First segment of a transparent prosthetic thumb, 40 a year. Datum: flexion axis, x along the thumb, z toward the palm side, y across.

At the root it turns between two cheeks, 12.6 mm apart and 7 mm round the axis. The head that carries them bulges to 15.2 mm below the thumb, and gives a flat stop 6° below x when the thumb is open. Between y −3 and 3 turns a 14.4 mm wheel. Two 10 mm disc springs in its −y face stand out to y −3.45 when slack. Its metal hub needs a seat from y 3.2 outward: a 7.97 mm neck and a 4 mm wide tail, reaching 15.5 mm at 25° above x. A 6.47 mm collar passes on the −y side. The torque is 1.6 N m.

At x 48.3 the thumb tip, 10.4 mm wide, turns on a 3.14 mm sleeve. A 3.6 mm coupler runs from (9.7, −3.5) to (57.9, 7.3) when open, and from (1.5, −10.2) to (45.7, 11.8) when closed.

It's a rounded body with pockets from every side and must be clear, so it is printed in resin. The bores for collar, hub and sleeve are reamed.

The root is a 12 mm tongue, which leaves 0.3 mm on each side between the cheeks. A 15 mm round pocket takes the wheel. The far wall is 2.8 mm thick and holds the hub's neck and tail, which are bonded in: the tail turns 1.6 N m into 119 N at 13.5 mm, and the bond spreads it.

The heel is cut flat at 6° below x, so the open thumb lands on a face and not on an edge. Below it the outline follows a 15.4 mm radius, clear of the head.

A 4 mm slot runs slantwise through the body, since the coupler crosses from the back to the palm side. At the outer joint a 10.8 mm window takes the tip. A boss 17.4 mm wide there gives sunk seats for the sleeve's head and its screw.

The part in CadQuery (millimetres):

```python
"""Thumb segment."""

import math
import cadquery as cq

BOND = 0.1  # glue line under the hub's tail
SIDE_PLAY = 0.2  # beside the coupler, the thumb tip, the wheel and its slack springs
LEAD_IN = 0.3
COUPLER_W = 3.6
SLOT_W = COUPLER_W + 2 * SIDE_PLAY
EARS_W = 10.4
JOINT_HOLE = 3.2
JOINT_W = 13.8
WINDOW_W = EARS_W + 2 * SIDE_PLAY
HEAD_SEAT_D = 4.4
WHEEL_W = 6
HEAD_CHEEK_R = 7
HEAD_REACH = 15.4
TONGUE_W = 12
TONGUE_R = 6.3
HEEL_ANGLE = -6
HUB_HOLE = 8
HUB_TAIL = 13.5
HUB_TAIL_W = 4
HUB_TAIL_R = 1.3
HUB_TAIL_ANGLE = 25
HUB_TAIL_PLAY = 0.05
CLUTCH_DISC, DISC_CONE, DISC_SQUEEZE, CLUTCH_SHIM = (5.2, 10, 0.5), 0.25, 0.125, (5.06, 10, 0.2)  # DIN 2093 A 10 and DIN 988: bore, outside, thickness
RECESS_L = 1
PIVOT_COLLAR_HOLE = 6.5
RECESS_Z, HUB_KEY_Z = RECESS_L - WHEEL_W / 2, WHEEL_W / 2 + SIDE_PLAY
DISC_Z = RECESS_Z - CLUTCH_SHIM[2]
PIVOT_COLLAR_Z = DISC_Z - 2 * CLUTCH_DISC[2] - DISC_CONE + DISC_SQUEEZE
THUMB_L = 48.3
THUMB_CHEEK_R = 6
THUMB_BOSS_D, THUMB_BOSS_W = 7.5, 17.4  # round the middle joint's screw
THUMB_ROWS = [(-8, 7, -8, 7, 3.4), (0, 7.6, -8, 8.8, 3.4), (6, 8, -7.8, 10.9, 3.2), (14, 8.2, -7.7, 11.6, 3), (22, 8.2, -8.6, 11.5, 3), (31, 8.1, -9.6, 10.6, 3),
              (39, 8.1, -9.5, 8.3, 3), (48, 8.3, -9.1, 6.8, 3.2), (56, 7.8, -8.4, 6.6, 3.2)]


def polar(r, angle, at=(0, 0)):
    return at[0] + r * math.cos(math.radians(angle)), at[1] + r * math.sin(math.radians(angle))


def even(rows, count):
    """Rows at even steps, on curves that pass through the given ones and never overshoot them."""
    steps = [math.hypot(b[0] - a[0], max(abs(v - u) for u, v in zip(a[1:4], b[1:4]))) for a, b in zip(rows, rows[1:])]
    rates = [[(v - u) / h for u, v in zip(a, b)] for a, b, h in zip(rows, rows[1:], steps)]
    slopes = [rates[0], *([2 * p * q / (p + q) if p * q > 0 else 0 for p, q in zip(a, b)] for a, b in zip(rates, rates[1:])), rates[-1]]
    out = []
    for i in range(count):
        s, k = i * sum(steps) / (count - 1), 0
        while k < len(steps) - 1 and s > steps[k]:
            s, k = s - steps[k], k + 1
        t, h = s / steps[k], steps[k]
        out.append([(1 + 2 * t) * (1 - t) ** 2 * a + t * (1 - t) ** 2 * h * p + t * t * (3 - 2 * t) * b + t * t * (t - 1) * h * q for a, b, p, q in zip(rows[k], rows[k + 1], slopes[k], slopes[k + 1])])
    return out


def section(x, half, low, high, n):
    """A full oval across X; n = 2 is an ellipse, 6 nearly square."""
    edges = []
    for way in (1, -1):
        turns = [k * math.pi / 200 for k in range(201)]
        rise = [math.sin(t) ** (2 / n) if 0 < k < 200 else 0 for k, t in enumerate(turns)]
        fine = [cq.Vector(x, half * math.copysign(abs(math.cos(t)) ** (2 / n), math.cos(t)), (low + high + way * (high - low) * r) / 2) for t, r in zip(turns, rise)]
        run = [0]
        for a, b in zip(fine, fine[1:]):
            run.append(run[-1] + (b - a).Length)
        points = [fine[0]]
        for k in range(1, 12):
            s = run[-1] * k / 12
            i = max(j for j, r in enumerate(run) if r <= s)
            points.append(fine[i] + (fine[i + 1] - fine[i]) * ((s - run[i]) / (run[i + 1] - run[i])))
        points.append(fine[-1])
        tangents = [cq.Vector(0, 0, k * way * run[-1] / 12) for k in (1, -1)]
        edges.append(cq.Edge.makeSpline(points, tangents=tangents, parameters=list(range(13)), scale=False))
    return cq.Wire.assembleEdges(edges)


def body(rows):
    """A smooth solid through rows along X."""
    return cq.Solid.makeLoft([section(*row) for row in even(rows, 14)])


def lobes(plane, *circles):
    """The outline round circles (centre, radius), as a belt lies round pulleys. The circles go counterclockwise."""
    following = circles[1:] + circles[:1]
    angles = []  # at which the belt leaves each circle
    for (a, r), (b, s) in zip(circles, following):
        dx, dy = b[0] - a[0], b[1] - a[1]
        angles.append(math.degrees(math.atan2(dy, dx) - math.acos((r - s) / math.hypot(dx, dy))))
    belt = plane.moveTo(*polar(circles[0][1], angles[-1], circles[0][0]))
    for i, ((a, r), (b, s)) in enumerate(zip(circles, following)):
        middle = angles[i - 1] + (angles[i] - angles[i - 1]) % 360 / 2
        belt = belt.threePointArc(polar(r, middle, a), polar(r, angles[i], a)).lineTo(*polar(s, angles[i], b))
    return belt.close()


def disc(y, centre, radius):
    """A circle across Y, to be extruded towards -Y."""
    return cq.Workplane("XZ", origin=(0, y, 0)).moveTo(*centre).circle(radius)


def hub_key(plane, d, height, grow=0):
    """The hub's round neck with its tail along x."""
    width = HUB_TAIL_W + 2 * grow
    tail = cq.Workplane(plane).center(HUB_TAIL / 2, 0).slot2D(HUB_TAIL + width, width).extrude(height)
    return (
        cq.Workplane(plane).circle(d / 2).extrude(height)
        .union(tail)
        .edges("|Y")
        .filter(lambda e: math.hypot(e.Center().x, e.Center().z) < d / 2 + 0.1)
        .fillet(HUB_TAIL_R + 4 * grow)
    )


joint = (THUMB_L, 0)
boss = disc(THUMB_BOSS_W / 2, joint, THUMB_BOSS_D / 2).extrude(THUMB_BOSS_W).faces("|Y").edges().chamfer(LEAD_IN)

segment = (
    cq.Workplane("XZ")
    .polyline([(0, 0), polar(TONGUE_R - 0.1, 130), (2.5, 10.5), (10, 14), (THUMB_L - 6, 14), (THUMB_L + 1, THUMB_CHEEK_R - 0.2), (THUMB_L - 1.5, -5), (THUMB_L - 1.5, -12), polar(HEAD_REACH + 6, -36), polar(HEAD_REACH, -36)])
    .threePointArc(polar(HEAD_REACH, -20), polar(HEAD_REACH, HEEL_ANGLE))
    .close()
    .extrude(12, both=True)
    .union(disc(12, (0, 0), TONGUE_R).extrude(24))
    .union(disc(12, joint, THUMB_CHEEK_R).extrude(24))
    .intersect(cq.Workplane(obj=body(THUMB_ROWS)))
    .union(boss)
)

for way in (-1, 1):  # the tongue between the head's cheeks
    beside = cq.Workplane("XZ", origin=(0, -way * TONGUE_W / 2, 0))
    segment = segment.cut(lobes(beside, ((0, 0), HEAD_CHEEK_R + 0.6), (polar(HEAD_REACH - 3.5, -8), 3.6)).extrude(way * 5))

segment = segment.cut(disc(HUB_KEY_Z, (0, 0), 7.5).extrude(HUB_KEY_Z - PIVOT_COLLAR_Z + DISC_SQUEEZE + SIDE_PLAY))  # for the wheel and its slack springs

tail_x, tail_z = polar(1, HUB_TAIL_ANGLE)
hub_plane = cq.Plane(origin=(0, HUB_KEY_Z - BOND, 0), xDir=(tail_x, 0, tail_z), normal=(0, 1, 0))
segment = segment.cut(hub_key(hub_plane, HUB_HOLE, 8, HUB_TAIL_PLAY))

slot = (
    cq.Workplane("XZ")
    .polyline([(5, -12), (5, -2), (10, -0.5), (THUMB_L - 11, 10.4), (THUMB_L - 11, 14), (60, 14), (60, -6), (THUMB_L - 12, -2), (16, -7.5), (16, -12)])
    .close()
    .extrude(SLOT_W / 2, both=True)
)
window = lobes(cq.Workplane("XZ"), (joint, 8), ((THUMB_L + 8, 0), 8), ((THUMB_L - 2.8, 12), 5.4)).extrude(WINDOW_W / 2, both=True)
segment = segment.cut(slot).cut(window)

for centre, d in (((0, 0), PIVOT_COLLAR_HOLE), (joint, JOINT_HOLE)):
    segment = segment.cut(disc(12, centre, d / 2).extrude(24))
for way in (-1, 1):  # seats of the screw's head and of the sleeve's
    segment = segment.cut(disc(-way * JOINT_W / 2, joint, HEAD_SEAT_D / 2).extrude(way * 2))

lead_in = cq.Solid.makeCone(JOINT_HOLE / 2 + LEAD_IN, JOINT_HOLE / 2, LEAD_IN, cq.Vector(THUMB_L, JOINT_W / 2, 0), cq.Vector(0, -1, 0))
result = segment.cut(cq.Workplane(obj=lead_in))
```
